A photoelectric sensor that watches a loaded tray has to sit 54 mm above a table. The sensor's body is 32 × 12 mm and 16 mm high, with two M3 × 25 screws through it, 18 mm apart. The table offers two M6 threads, 23 mm apart, in line with the sensor's screws. The sensor's lead leaves over these threads. From the first thread, the sensor's screws come at 51 and 69 mm. A guide bar runs 20 mm to one side of this line and a slide begins 22 mm to the other. A ledge starts 90 mm beyond the first thread. Trays and hands will knock against the support, and the sensor's aim must not change. It is an indoor job, 20 a year.

Knocks decide this. A bent sheet post 54 mm high would lose its aim the first time a tray hit it, so I take a solid block of 6061-T6, 90 × 34 × 54 mm. At 20 a year the milling costs less than the trouble.

The width of 34 mm leaves 3 mm to the guide bar and 5 mm to the slide, and the far end stops 10 mm short of the ledge. Two M6 screws go down through the full height. Their heads are sunk 7 mm, so nothing stands above the top where the sensor's lead passes. The sensor's two M3 threads lie beside them in the same face, 10 mm deep, because 9 mm of screw comes through the sensor. All the holes are on one line and enter from above, so two set-ups finish the part. Upright corners have a 2 mm radius for the hands that load the tray.

The part in build123d (millimetres):

```python
"""Sensor block. The origin is the middle of its underside; the table's first thread lies at x = -35."""

from build123d import *

SUNK_HEAD = 7
SENSOR_BLOCK = (90, 34, 54)
SENSOR_BLOCK_SCREWS = (-35, -12)
COARSE = {3: 0.5, 4: 0.7, 5: 0.8, 6: 1, 8: 1.25, 10: 1.5, 12: 1.75, 20: 1.5, 32: 1.5}
CLEAR = {3: 3.4, 4: 4.5, 5: 5.5, 6: 6.6, 8: 9, 10: 11}
COUNTERBORE = {3: 6.2, 4: 8.2, 5: 9.8, 6: 11, 8: 14.5, 10: 17}
DOWN = (Align.CENTER, Align.CENTER, Align.MAX)
CUT = Mode.SUBTRACT


def above(z):
    return Plane.XY.offset(z)


def spots(face, points):
    flip = -1 if face.z_dir.Z < -0.999 else 1
    return [face.location * Pos(x, flip * y) for x, y in points]


def drill(face, points, d, depth):
    with Locations(*spots(face, points)):
        Cylinder(d / 2, depth, align=DOWN, mode=CUT)


def tap(face, points, m, depth):
    """A blind thread, drilled three pitches deeper."""
    drill(face, points, m, depth)
    drill(face, points, round(m - COARSE[m], 1), depth + 3 * COARSE[m])


def counterbore(face, points, m, head, depth):
    drill(face, points, COUNTERBORE[m], head)
    drill(face, points, CLEAR[m], depth)


def rounded(length, width, radius, at=(0, 0), on=Plane.XY):
    with BuildSketch(on) as shape:
        with Locations(at):
            RectangleRounded(length, width, radius)
    return shape.sketch


def upward(shape, amount, mode=Mode.ADD):
    extrude(shape, amount, dir=(0, 0, 1), mode=mode)


TRAY_SENSOR_SCREWS = ((16, 0), (34, 0))

length, width, high = SENSOR_BLOCK
with BuildPart() as piece:
    upward(rounded(length, width, 2), high)
    counterbore(above(high), [(x, 0) for x in SENSOR_BLOCK_SCREWS], 6, SUNK_HEAD, high)
    tap(above(high), TRAY_SENSOR_SCREWS, 3, 10)

result = piece.part
```
